Each fork tip of a driverless pallet truck carries a small light sensor that looks ahead. Something must hold that sensor under the fork's top plate. Two forks per truck, so 600 a year.

Datum: the tip's foremost point on the fork's centre line, at the underside of the top plate.

- Sensor: M8 × 1 barrel, 12 g, axis 10 mm below the datum and parallel to the fork. Its face sits 5 mm behind the tip, and its thread runs 39 mm back from there.
- It comes with two nuts, 13 mm across flats and 4 mm thick, and must be adjustable fore and aft.
- The tip is closed by a round steel band, inside radius 29 mm about a point 32 mm behind the datum. At that point the band's lower edge is 20.2 mm down; nothing may hang lower. The sensor looks out through a 6 mm hole in the band, on its own axis.
- The fork is steel and knocks against pallets.

A 12 g sensor hardly loads its holder; knocks and clumsy spanners do. I use a plain tab of 6 mm S355, laser cut and welded to the underside of the steel top plate. It has no bend that a knock could open.

The tab stands 26 to 32 mm behind the tip, well within the sensor's thread, so there is room for a nut on each side. The hole is a plain 8.5 mm. The two nuts clamp the sensor wherever its face needs to be, and no thread has to be cut or kept free of paint.

The tab is 24 mm wide, which leaves 17 mm to the band on each side for the weld. The weld runs round the tab's two ends only and stops 5 mm short of the nuts: their corners turn 2.5 mm under the top plate, where a bead would foul them. The tab is 20 mm deep and so ends just above the band's lower edge. Its two lower corners are rounded to 4 mm.

CAD program (CadQuery, mm):

```python
"""Sensor holder.

x points to the fork's tip and z rises from the floor; the brief's datum lies at x = 1150, y = 0, z = 84.
"""

import cadquery as cq

FORK_TOP = 90
FORK_T = 6
FORK_UNDER = FORK_TOP - FORK_T
NOSE_Z = (56, 65)
TIP_EYE_Z, HOLDER_X = 74, 1118

bottom = NOSE_Z[1] - 1

holder = (
    cq.Workplane("YZ", origin=(HOLDER_X, 0, 0))
    .moveTo(-12, bottom)
    .rect(24, FORK_UNDER - bottom, centered=False)
    .extrude(FORK_T)
    .edges("|X and <Z")
    .fillet(4)
    .faces(">X")
    .workplane(origin=(0, 0, TIP_EYE_Z))
    .hole(8.5)  # the sensor is clamped between two nuts
)

result = holder
```
